- Outer body of a tilting camera head, held from one side.
- Datum: where optical axis (+y forward) and tilt axis (x) cross.
- Hub at −x: Ø26 face at x −21.9, with a groove inside it to x −24.3, radii 10.3 to 11.9. A rib fills the groove's front 140° up to x −22; tilt must end at ±90°.
- Tilt motor: Ø20, enters along x as far as −13.1.
- Inner frame: Ø29.9 plate, y −12 to −10; Ø1.9 holes on radius 13 at 45° and every 90° for 1.7 × 6 tapping screws; Ø2 holes at z ±8.5.
- Front ring: Ø32.2, y 16.8 to 18.6, with a Ø31.2 spigot behind to y 14.8. It rests on the frame.
- Room: radius 29 about the tilt axis.
- Loads: 50 N on top or back; 0.9 N·m against the stop.
- Visible, handled, indoors; 100,000 a year.

A visible, handled shell with a side boss suits moulded PC-ABS. The barrel bulges to Ø36.2 near the front and narrows behind, so two slides form its outside and the boss. The core leaves through the lens end, and the inside widens that way.

The boss ends 0.3 mm from the hub and has a bore of at least 22.6 mm, except at the lug, for the Ø20 motor. The lug is 40° wide and reaches 2 mm into the hub's groove. It meets the rib over 1.9 × 1.25 mm; 0.9 N·m at 10.9 mm radius is 83 N, or 35 MPa, which PC-ABS bears.

Four bosses at y −12 carry the frame. Two Ø1.95 pins only locate it, and with it the running seam at the hub. The front recess stays 0.2 mm clear of the ring's back, so the ring seats on the frame alone.

The front edge sweeps 25.2 mm. The rear wall is 1.5 mm thick and carries two rings of 35 blind pits, at most 0.55 mm deep.

The part in FreeCAD (millimetres):

```python
"""Head shell."""

import math
import FreeCAD as App
import Part
from FreeCAD import Vector

HEAD_X = 5  # HUB_END_X is measured from a point this far to -x of the datum
SEAM = 0.2  # width of a seam between two shells
WALL = 1.5
HUB_END_X = -16.9
HUB_END_R = 13
HUB_GAP = 0.3  # a tenth wider than the other seams, to take the scatter of the joint's parts
HEAD_FRONT, HEAD_REAR = 18.6, -20.1
HEAD_R, HEAD_CREST_Y, HEAD_BOW_R = 18.1, 13, 225  # widest radius, its place, radius of the barrel's flank
HEAD_FRONT_EDGE, HEAD_REAR_EDGE, BOSS_BLEND = 1.8, 2.6, 5
BOSS_SADDLE_R = 48  # the boss rises toward the barrel's top and bottom along this radius
HEAD_ROOM_R, BOSS_BORE_R = 15.7, 11.5
BEZEL_R = 16.1
BEZEL_T = 1.8
PIT_COUNT, PIT_NECK, PIT_LIFT = 35, 0.46, 0.2
PIT_CHAINS = (((7.1, 0.9), (8.35, 0.9), (9.85, 1.2)), ((7.7, 0.75), (9.1, 0.95)))
HEAD_PIT_SCALE = 1.21
DOWEL_D = 2
TILT_LUG, TILT_LUG_R, TILT_LUG_L = 40, (10.3, 11.55), 2.3
ROOM_KNEE_Y = -10.5
FRAME_Y = -12
FRAME_T = 2
FRAME_SCREW_R, FRAME_SCREW_ANGLE = 13, 45
FRAME_PINS, FRAME_PIN_D, FRAME_PIN_PLAY = [(0, 8.5), (0, -8.5)], DOWEL_D, 0.05  # two pins of the shell locate the frame, and with it the tilt seam
TAPPING_PILOT = 1.35
MOULD_DRAFT = 0.7


def tan(degrees):
    return math.tan(math.radians(degrees))


def polar(radius, degrees):
    return radius * math.cos(math.radians(degrees)), radius * math.sin(math.radians(degrees))


def barrel_r(y):
    """Outside radius of the head along its axis."""
    return HEAD_R - HEAD_BOW_R + math.sqrt(HEAD_BOW_R**2 - (y - HEAD_CREST_Y) ** 2)


FRAME_SCREWS = [polar(FRAME_SCREW_R, FRAME_SCREW_ANGLE + 90 * k) for k in range(4)]


def wire(*curves):
    return Part.Wire([c.toShape() for c in curves])


def outline(*corners):
    """A closed outline; a third number rounds that corner."""
    points = [Vector(c[0], c[1], 0) for c in corners]
    ends, arcs = [], {}  # where each corner begins and ends, and the arcs of the round ones
    for i, corner in enumerate(corners):
        p = points[i]
        if len(corner) < 3:
            ends.append((p, p))
            continue
        radius = corner[2]
        back = (points[i - 1] - p).normalize()
        ahead = (points[(i + 1) % len(points)] - p).normalize()
        half = back.getAngle(ahead) / 2
        inward = (back + ahead).normalize()
        start = p + back * (radius / math.tan(half))
        end = p + ahead * (radius / math.tan(half))
        middle = p + inward * (radius / math.sin(half) - radius)
        ends.append((start, end))
        arcs[i] = Part.Arc(start, middle, end)
    curves = []
    for i in range(len(points)):
        if i in arcs:
            curves.append(arcs[i])
        curves.append(Part.LineSegment(ends[i][1], ends[(i + 1) % len(points)][0]))
    return Part.Face(wire(*curves))


def sector(radii, x, grow=0):
    """Part of a ring about the tilt axis, TILT_LUG degrees wide, with its sides moved out by grow."""
    def at(r, side):
        angle = TILT_LUG / 2 + math.degrees(math.asin(grow / r))
        return Vector(x, *polar(r, 180 + side * angle))

    inner, outer = radii[0] - grow, radii[1] + grow
    return wire(
        Part.Arc(at(inner, -1), at(inner, 0), at(inner, 1)),
        Part.LineSegment(at(inner, 1), at(outer, 1)),
        Part.Arc(at(outer, 1), at(outer, 0), at(outer, -1)),
        Part.LineSegment(at(outer, -1), at(inner, -1)),
    )


def slot(place, angle, length, d, y):
    """A slot across the optical axis, length between its centres."""
    c, s = polar(1, angle)
    along, across = Vector(c, 0, -s), Vector(s, 0, c) * (d / 2)
    centre = Vector(place[0], y, -place[1])
    a, b = centre - along * (length / 2), centre + along * (length / 2)
    return wire(
        Part.LineSegment(a + across, b + across),
        Part.Arc(b + across, b + along * (d / 2), b - across),
        Part.LineSegment(b - across, a - across),
        Part.Arc(a - across, a - along * (d / 2), a + across),
    )


def drafted_slot(place, angle, length, d, top):
    """A slot-shaped boss that widens from its top to the rear of the head."""
    root_d = d + 2 * (top - HEAD_REAR) * tan(MOULD_DRAFT)
    return Part.makeLoft([slot(place, angle, length, d, top), slot(place, angle, length, root_d, HEAD_REAR)], True, True)


def pegs(places, root, tip, d, draft):
    """Drafted round bosses or cored holes from root to tip, d across at the tip."""
    length = abs(tip - root)
    return [Part.makeCone(d / 2 + length * tan(draft), d / 2, length, Vector(x, root, -y), Vector(0, tip - root, 0))
            for x, y in places]


def rods(places, start, end, d):
    """Plain cylinders between two levels."""
    return [Part.makeCylinder(d / 2, end - start, Vector(x, start, -y), Vector(0, 1, 0)) for x, y in places]


def pit_chain(beads, size):
    """The tool for one pit: beads with waists between them, turned about a radius just above the face."""
    def lifted(d):
        return math.hypot(d * size / 2, PIT_LIFT)

    centres = [(r * size, lifted(d)) for r, d in beads]
    points = []
    for (r, ball), after in zip(centres, centres[1:] + [None]):
        points.append(Vector(r, 0, ball))
        if after:
            points.append(Vector(r + (after[0] - r) * ball / (ball + after[1]), 0, lifted(PIT_NECK)))
    (first, first_ball), (last, last_ball) = centres[0], centres[-1]
    start, end = Vector(first - first_ball, 0, 0), Vector(last + last_ball, 0, 0)
    diagonal = math.sqrt(0.5)
    spline = Part.BSplineCurve()
    spline.interpolate(Points=points, InitialTangent=Vector(1, 0, 0), FinalTangent=Vector(1, 0, 0))
    profile = wire(
        Part.Arc(start, Vector(first - first_ball * diagonal, 0, first_ball * diagonal), points[0]),
        spline,
        Part.Arc(points[-1], Vector(last + last_ball * diagonal, 0, last_ball * diagonal), end),
        Part.LineSegment(end, start),
    )
    return Part.Face(profile).revolve(Vector(0, 0, 0), Vector(1, 0, 0), 360)


def pits(size, first):
    """Two staggered rings of pits in the rear face."""
    face = App.Placement(Vector(0, HEAD_REAR - PIT_LIFT, 0), App.Rotation(Vector(1, 0, 0), 90))
    tools = []
    for row, beads in enumerate(PIT_CHAINS):
        chain = pit_chain(beads, size)
        for k in range(PIT_COUNT):
            angle = first + row * 180 / PIT_COUNT + k * 360 / PIT_COUNT
            turn = App.Placement(Vector(0, 0, 0), App.Rotation(Vector(0, 0, 1), angle))
            tools.append(chain.transformed((face * turn).toMatrix()))
    return tools


BOSS_X = HUB_END_X + HUB_GAP - HEAD_X
BEZEL_Y = HEAD_FRONT - BEZEL_T


def head_room():
    """What the core forms from the lens end."""
    floor, ledge, front = HEAD_REAR + WALL, BEZEL_Y - SEAM, HEAD_FRONT + 1
    profile = outline((0, floor), (barrel_r(floor) - WALL + 0.1, floor, 1), (HEAD_ROOM_R - 0.3, ROOM_KNEE_Y, 20), (HEAD_ROOM_R, ledge), (BEZEL_R + 0.12, ledge),
                      (BEZEL_R + 0.16, front), (0, front))
    return profile.revolve(Vector(0, 0, 0), Vector(0, 1, 0), 360)


def boss_bore():
    length, r = -HEAD_X - BOSS_X, BOSS_BORE_R - 0.2
    return Part.makeCone(r + length * tan(MOULD_DRAFT), r, length, Vector(BOSS_X, 0, 0), Vector(1, 0, 0))


def plain_head_shell():
    # the barrel is drawn long, so that the boss's blend can run out
    overrun = 6
    ends = HEAD_FRONT + overrun, HEAD_REAR - overrun
    front, middle, rear = [Vector(barrel_r(y), y, 0) for y in (ends[0], 0, ends[1])]
    front_axis, rear_axis = Vector(0, ends[0], 0), Vector(0, ends[1], 0)
    profile = wire(
        Part.LineSegment(front, front_axis),
        Part.LineSegment(front_axis, rear_axis),
        Part.LineSegment(rear_axis, rear),
        Part.Arc(rear, middle, front),
    )
    barrel = Part.Face(profile).revolve(Vector(0, 0, 0), Vector(0, 1, 0), 360)

    sections = []
    for along in range(-4, 17, 4):
        r = HUB_END_R - 0.05 + along * tan(1)
        x = BOSS_X + along
        rise = r + 0.05 + along**2 / (2 * BOSS_SADDLE_R)
        sections.append(wire(Part.Ellipse(Vector(x, 0, rise), Vector(x, -r, 0), Vector(x, 0, 0))))
    boss = Part.makeLoft(sections, True, False, False, 8)

    # four bosses, joined to the wall, carry the frame, and two pins locate it
    fittings = []
    for k in range(len(FRAME_SCREWS)):
        angle = FRAME_SCREW_ANGLE + 90 * k
        fittings.append(drafted_slot(polar(FRAME_SCREW_R + 2, angle), angle, 4, 3.6, FRAME_Y))
    pin, tip = FRAME_PIN_D - FRAME_PIN_PLAY, FRAME_Y + FRAME_T - 0.5
    fittings += pegs(FRAME_PINS, HEAD_REAR, FRAME_Y - 0.3, pin + 0.4, MOULD_DRAFT)
    fittings += [drafted_slot(p, 0, 6, 0.8, FRAME_Y - 0.8) for p in FRAME_PINS]  # a rib braces each pin along the tilt axis
    fittings += rods(FRAME_PINS, FRAME_Y - 0.3, tip, pin)
    fittings += pegs(FRAME_PINS, tip, tip + 0.4, pin - 0.8 * tan(30), 30)
    room = head_room().cut(fittings[0].multiFuse(fittings[1:]).removeSplitter())

    shell = barrel.fuse(boss)
    # the edge where boss and barrel meet lies between the boss's end and the optical axis
    joint = [e for e in shell.Edges if e.BoundBox.XMin > BOSS_X and e.BoundBox.XMax < 0]
    shell = shell.makeFillet(BOSS_BLEND, joint)
    shell = shell.common(Part.makeBox(4 * HEAD_R, HEAD_FRONT - HEAD_REAR, 4 * HEAD_R, Vector(BOSS_X, HEAD_REAR, -2 * HEAD_R)))
    shell = shell.makeFillet(HEAD_FRONT_EDGE, [e for e in shell.Edges if e.CenterOfMass.y > HEAD_FRONT - 0.001])
    shell = shell.makeFillet(HEAD_REAR_EDGE, [e for e in shell.Edges if e.CenterOfMass.y < HEAD_REAR + 0.001])

    # the tilt stop: the bore leaves its root standing
    lug_r = TILT_LUG_R[0] - 0.05, TILT_LUG_R[1] + 0.4
    lug_end = -HEAD_ROOM_R / 2
    lug = Part.makeLoft([sector(lug_r, BOSS_X), sector(lug_r, lug_end, (lug_end - BOSS_X) * tan(MOULD_DRAFT))], True, True)
    shell = shell.cut(boss_bore().cut(lug))
    shell = shell.fuse(Part.Face(sector(TILT_LUG_R, BOSS_X)).extrude(Vector(-TILT_LUG_L, 0, 0)))

    shell = shell.cut(room)
    return shell.cut(pegs(FRAME_SCREWS, FRAME_Y, FRAME_Y - 6, TAPPING_PILOT - 0.05, 0.5))


result = plain_head_shell().cut(pits(HEAD_PIT_SCALE, 7))
Part.show(result)
```
